- Left upright of a hutch's upper front panel, beside a mesh window; one per hutch, 5,000 a year.
- Datum: the panel's lower left corner, on its outer face. The panel is 387 mm high at this side and 18 thick.
- The rails above and below are 35 mm wide where they meet this piece, and mitred at 45°. Each has a mortise 6.2 mm wide in mid-thickness. Its full width reaches 28 mm in from the panel's left edge, and its floor is 8 mm from the panel's top or bottom edge.
- Behind the left edge stands a post 18 mm wide. It has pilot holes for 3.5 mm screws at heights 48 and 339, and takes a 6 × 30 mm dowel 18 mm deep at 193.5. All are 9 mm in from the edge.
- To the right of the post, the inner face must take the mesh's edge under a 16 mm cover strip.
- Outdoors; the panel must come off again with a screwdriver.

Two things share the inner face, and they set the width. The post takes 18 mm and the cover strip 16, so 35 mm leaves 1 mm between them. That also matches the rails, so the mitres close at 45°.

The piece is spruce, sawn from planed strip, tenoned, drilled and stained. Each end has a tenon 18 mm wide and 6 mm thick, a third of the stile's thickness. It stops 9 mm short of the panel's edge, so it can't bottom in the mortise before the mitre closes.

Two countersunk holes on the outer face meet the post's pilots, and their screws can be undone. The dowel hole goes in from the back, 13 mm deep for 12 mm of dowel. It is blind, so nothing shows in front. The dowel sets the panel's height on the post while the screws are driven.

CAD program (FreeCAD, mm):

```python
"""Window stile.

It lies along x with its foot toward +x, the panel's left edge at z = 0 and the outer face toward -y.
The origin is at mid-length and mid-thickness, not at the panel's lower left corner.
"""

import FreeCAD as App
import Part
from FreeCAD import Vector

EAVES = 814
SILL = 427
BAR, THICK = 35, 18  # section of all frames; edges that sanding eases are drawn sharp
STOREY = EAVES - SILL
FIT, RELIEF = 0.2, 1  # play across and along a joint
TENON = 6
TENON_SIZE = 18
GROOVE = 8
SEAT = BAR - GROOVE
HAUNCH = SEAT - TENON_SIZE
DOWEL = 6
DOWEL_IN_FACE = 12
SCREW_FROM_END = 48
PANEL_SCREW = (3.5, 40)
BOTH = (-1, 1)


def mitred_bar(length):
    outline = [(-length / 2, 0), (length / 2, 0), (length / 2 - BAR, BAR), (BAR - length / 2, BAR)]
    points = [Vector(x, -THICK / 2, z) for x, z in outline]
    return Part.Face(Part.makePolygon(points + points[:1])).extrude(Vector(0, THICK, 0))


def panel_screws(length):
    return [Vector(s * (length / 2 - SCREW_FROM_END), -THICK / 2, THICK / 2) for s in BOTH]


length = STOREY
inward = Vector(0, 1, 0)

tenons = Part.makeBox(
    length - 2 * HAUNCH, TENON, TENON_SIZE, Vector(HAUNCH - length / 2, -TENON / 2, HAUNCH)
)

result = mitred_bar(length).fuse(tenons).removeSplitter()

hole_radius = (PANEL_SCREW[0] + FIT) / 2
head_radius = PANEL_SCREW[0]
for point in panel_screws(length):
    result = result.cut(Part.makeCylinder(hole_radius, THICK, point, inward))
    # 90 degree countersink
    result = result.cut(Part.makeCone(head_radius, hole_radius, head_radius - hole_radius, point, inward))

result = result.cut(
    Part.makeCylinder(DOWEL / 2, DOWEL_IN_FACE + RELIEF, Vector(0, THICK / 2, THICK / 2), Vector(0, -1, 0))
)

Part.show(result)
```
